- One of two facing pads that clamp a wafer's rim: 200 mm across, 0.725 mm thick. Contact only in the outer 3 mm.
- Datum: the rim, on the face of the bar that carries the pad; x outward, z toward the wafer.
- Bar: two holes for M2 screws from behind, at x 5.5, y ±3. The pad may cover x −4 to 8.5 and 14 mm across.
- A wafer may be laid up to 3 mm aside and must be led in.
- The facing bar is 15 mm away when open. It closes to 9 mm if there is no wafer, and the pads must stop it there.
- The facing pad has a flat 3 mm above its bar, outside x 1.5, and a tooth 6 mm high, 3.6 mm wide, ending at x 4 with 1 mm corners. Inside x 1.5 its land takes the wafer's other face: it rises from 4.25 mm above its bar at x −4 to 4.48 mm at x 1.5.
- Clamping force: up to 20 N.
- Clean room; 160 a year.

Only a clean, fairly soft plastic should meet the silicon: PEEK, milled, since 160 a year would not repay a mould.

The profile does the work. The land rises from 4.25 mm at the inner end to 4.5 mm at x 2, a slope of 2.4°, so the wafer rests on its rim alone. From there a ramp of 43° climbs to 6 mm at x 3.6. A wafer laid 3 mm aside still lands on it and is led inward.

The top at 6 mm meets the facing pad's flat at 3 mm, which stops empty jaws at the 9 mm asked for. The facing tooth then reaches down to z 3. A notch lets it in: 4.4 mm wide, ending at x 4.4, with its floor at 2.9 mm. That leaves 0.4 mm round the tooth and 0.1 mm under it.

The M2 threads are tapped straight into the pad.

CAD program (build123d, mm):

```python
"""Fork pad."""

from build123d import *

PAD_W = 14
PAD_IN = -4
PAD_OUT = 8.5
PAD_H, PAD_BASE, PAD_RAMP = 6, 3, (2, 3.6)
PAD_LAND = (4.25, 4.5)  # heights inside and at the ramp's foot: a wafer's rim between the lands keeps the pads 0.56 apart
TOOTH_W = 3.6
TOOTH_END = 4
TOOTH_R = 1
PAD_SCREWS = [(5.5, -3), (5.5, 3)]
NOTCH_PLAY = 0.4
NOTCH_END, NOTCH_W, NOTCH_FLOOR, NOTCH_R = TOOTH_END + NOTCH_PLAY, TOOTH_W + 2 * NOTCH_PLAY, PAD_BASE - 0.1, TOOTH_R + NOTCH_PLAY


def outline(*corners):
    """A closed figure of (x, y) or (x, y, corner radius)."""
    area = sum(a[0] * b[1] - b[0] * a[1] for a, b in zip(corners, corners[1:] + corners[:1]))
    with BuildSketch() as figure:
        Polygon(*[c[:2] for c in (corners if area > 0 else corners[::-1])], align=None)
        for x, y, *radius in corners:
            if radius:
                fillet(figure.vertices().sort_by_distance((x, y, 0))[0], radius[0])
    return figure.sketch


def pad_profile():
    """The land falls inward, so that only the wafer's rim touches it; the ramp leads a wafer that is laid aside onto it."""
    (foot, crest), (low, high) = PAD_RAMP, PAD_LAND
    return Plane.XZ * outline((PAD_IN, 0), (PAD_OUT, 0), (PAD_OUT, PAD_H), (crest, PAD_H), (foot, high), (PAD_IN, low))


with BuildPart() as pad:
    extrude(pad_profile(), PAD_W / 2, both=True)
    with BuildSketch(Plane.XY.offset(NOTCH_FLOOR)):
        with Locations((PAD_IN, 0)):
            RectangleRounded(2 * (NOTCH_END - PAD_IN), NOTCH_W, NOTCH_R)
    extrude(amount=PAD_H, mode=Mode.SUBTRACT)
    with Locations(*PAD_SCREWS):
        Hole(2 / 2)

result = pad.part
```
